- Clear cover in front of a 1080p camera on a small drone. It keeps dust and grass out and must not disturb the picture.
- Datum: the optical axis and the floor of the pocket it sits in.
- The pocket is 8.5 mm across and 1 mm deep.
- The opening in its floor is 6.4 mm across, narrowing to 5 mm toward the lens, whose front lies 1 mm behind the floor.
- The outer face should look like a crowned lens.
- Nothing presses on it but fingers and wiping cloths.
- Yearly need: 100,000.

A crowned front over a flat back would be a weak lens and would shift the focus. I hollow the back to the same 21.7 mm radius as the front, so the window is 1.15 mm thick along the axis everywhere within 3.3 mm radius, just beyond the opening's 3.2. What optical power remains is negligible.

Acrylic is clear and resists wiping better than polycarbonate. It is injection moulded with both faces polished in the tool.

The disc is 8.3 mm across, 0.1 mm smaller a side than the pocket, and 1 mm thick at the rim, so the edge is flush while the crown stands 0.4 mm proud. Outside the hollow a flat ring 0.85 mm wide sits on the pocket's floor and takes the glue, clear of the view. A flat of 0.4 mm on the rim gives the gate's scar room, so it can't hold the window off centre.

The part in build123d (millimetres):

```python
"""Lens window."""

from math import asin, cos
from build123d import *

WINDOW_R = 4.15
WINDOW_H = 1
WINDOW_DOME, WINDOW_CLEAR = 0.4, 3.3  # out to that radius its back is hollowed to the dome's own curve, so that it is no lens
WINDOW_FLAT = 0.4  # room for the gate's scar

dome = (WINDOW_R ** 2 + WINDOW_DOME ** 2) / (2 * WINDOW_DOME)
hollow = dome * (1 - cos(asin(WINDOW_CLEAR / dome)))
with BuildPart() as window:
    with BuildSketch(Plane.XZ):
        with BuildLine():
            Polyline((WINDOW_R, WINDOW_H), (WINDOW_R, 0), (WINDOW_CLEAR, 0))
            TangentArc((0, hollow), (WINDOW_CLEAR, 0), tangent=(1, 0))
            Line((0, hollow), (0, WINDOW_H + WINDOW_DOME))
            TangentArc((0, WINDOW_H + WINDOW_DOME), (WINDOW_R, WINDOW_H), tangent=(1, 0))
        make_face()
    revolve(axis=Axis.Z)
    split(bisect_by=Plane.ZX.offset(WINDOW_FLAT - WINDOW_R), keep=Keep.TOP)

result = window.part
```
